We need the shaft of a car alternator rotor, 100,000 a year. Measure from the rotor's middle plane, rear positive.

- Two steel poles, bore 17.5 with 0.6 chamfers, fill -23.5 to 23.5. The rear one has a 34 mm recess round its bore at 23.5.
- A 17.5 bore spacer follows to -31, then a 17 x 47 x 14 bearing, then a pulley of 17 bore, centred over at least 8 mm.
- An M17 x 1.5 nut at 110 N·m clamps that whole stack with 33 kN. A 10 mm hexagon key holds the shaft from the front.
- A phenolic slip ring unit, bore 12.5, sits from 29.5 to 58 and must stop at 29.5. At 150 °C its bore opens by about 0.05 more than the steel.
- The rear bearing, 8 x 22 x 11, starts at 62.5.

The ends lie at -68.5 and 74.5. The poles must not slip at 30 N·m. Speed reaches 12,000 rpm.

Everything is clamped against one collar, so the steps fall away from it both ways. That suits cold heading, with the socket formed in the same operation, then turning. C45 lets the rear journal be induction hardened.

The collar is 26 across and 6 thick. It bears on 256 mm² of the rear pole, 129 MPa at 33 kN, and its rear face stops the ring unit at 29.5. Its 0.5 fillet clears the pole's 0.6 chamfer.

The pole seat is 17.55 and knurled, so it drives before the nut is tight. The ring seat is 12.53 and knurled up to 45. When the bore opens by 0.05, that 0.03 press is lost and the crests stand 0.01 a side clear, so epoxy must fill the knurl's grooves too, to keep the drive. Behind the knurl the seat drops to 12.4, leaving 0.05 a side for epoxy.

Both bearing seats are ground 0.005 over size, the rear one with a 7.4 neck at its shoulder. The neck's 0.5 fillet reaches 8.4 across on the shoulder. The bearing's corner may be only 0.3, so its flat face can start at 8.6. A 0.8 fillet would reach 9 across, and the inner ring could stop about 0.04 short. The socket is 9 deep, and its 12.4 mouth doubles as the turning centre. It leaves about 104 mm² under the thread, 317 MPa if the nut seats there, so tightening must be tested.

CAD program (CadQuery, mm):

```python
"""Shaft. From the front: pulley thread, seat of pulley and bearing, knurled pole seat, collar, knurled and bonded slip ring seat, rear journal."""

import cadquery as cq
from math import cos, radians, sin, tan

bore_d = 17.5
recess_z = 23.5
drill_point = 118
length, rear_end = 143, 74.5
front_end = rear_end - length
journal_d, journal_z = 8, 62.5  # for a B8-74 alternator bearing, 8 x 22 x 11
k5 = 0.005  # both bearing seats are ground so much over size
neck_d, neck_w, neck_ramp, neck_fillet = 7.4, 1.2, 0.6, 0.5  # the fillet clears the bearing's corner, which may be only 0.3
nose_l, nose_d, shoulder_chamfer = 2, 6.6, 0.7
centre_d, centre_angle, pilot_d, pilot_l = 4.6, 60, 2, 6
centre_l = centre_d / 2 / tan(radians(centre_angle / 2))
press = 0.05  # the seat of poles and spacer is also knurled
ring_bore_d, ring_press, ring_knurl_z = 12.5, 0.03, 45  # a fine straight knurl, its grooves filled with epoxy, drives the slip ring unit even when heat has opened its bore
bond_d, bond_ramp = 12.4, 0.5  # behind the knurl the seat leaves room for epoxy, which keeps the unit against the collar
collar_d, collar_z, collar_fillet = 26, 29.5, 0.5  # takes the pulley nut's 33 kN
seat_d, seat_z, seat_ramp = 17, -30.5, 1  # for a 6303 bearing, 17 x 47 x 14
pulley_z = -54.5  # the seat runs on 9.5 past the bearing, and centres the pulley
thread_d = 16.95
thread_chamfer = 1.2
thread_ramp = 0.5
socket_af, socket_l, socket_mouth_d = 10, 9, 12.4  # for the 10 mm hexagon key that holds against the pulley nut; its mouth is the centre


def turned(*profile):
    """A body of revolution from (r, z) corners."""
    return cq.Workplane("XZ").polyline(profile).close().revolve(360, (0, 0, 0), (0, 1, 0))


def corner(r, z):
    """Picks the circular edge of radius r at height z."""
    return lambda e: e.geomType() == "CIRCLE" and abs(e.radius() - r) < 1e-3 and abs(e.Center().z - z) < 1e-3


knurl_r, ring_r, seat_r, journal_r = (bore_d + press) / 2, (ring_bore_d + ring_press) / 2, (seat_d + k5) / 2, (journal_d + k5) / 2
thread_r, pilot_r, bond_r = thread_d / 2, pilot_d / 2, bond_d / 2
centre_hole = turned((0, rear_end), (centre_d / 2, rear_end), (pilot_r, rear_end - centre_l * (1 - pilot_d / centre_d)),
                     (pilot_r, rear_end - pilot_l + pilot_r / tan(radians(drill_point / 2))), (0, rear_end - pilot_l))
socket_r = socket_af / 2 / cos(radians(30))
socket = (
    cq.Workplane("XY", origin=(0, 0, front_end))
    .polyline([(socket_r * cos(radians(a)), socket_r * sin(radians(a))) for a in range(0, 360, 60)])
    .close()
    .extrude(socket_l)
)

shaft = turned((0, front_end + centre_l * socket_mouth_d / centre_d), (socket_mouth_d / 2, front_end), (thread_r - thread_chamfer, front_end),
               (thread_r, front_end + thread_chamfer), (thread_r, pulley_z - thread_ramp), (seat_r, pulley_z), (seat_r, seat_z),
               (knurl_r, seat_z + seat_ramp), (knurl_r, recess_z), (collar_d / 2, recess_z), (collar_d / 2, collar_z),
               (ring_r, collar_z), (ring_r, ring_knurl_z), (bond_r, ring_knurl_z + bond_ramp),
               (bond_r, journal_z - shoulder_chamfer), (bond_r - shoulder_chamfer, journal_z),
               (neck_d / 2, journal_z), (neck_d / 2, journal_z + neck_w), (journal_r, journal_z + neck_w + neck_ramp),
               (journal_r, rear_end - nose_l), (nose_d / 2, rear_end), (0, rear_end))
shaft = (
    shaft
    .edges().filter(corner(knurl_r, recess_z)).fillet(collar_fillet)
    .edges().filter(corner(ring_r, collar_z)).fillet(collar_fillet)
    .edges().filter(corner(neck_d / 2, journal_z)).fillet(neck_fillet)
    .cut(socket)
    .cut(centre_hole)
)

result = shaft
```
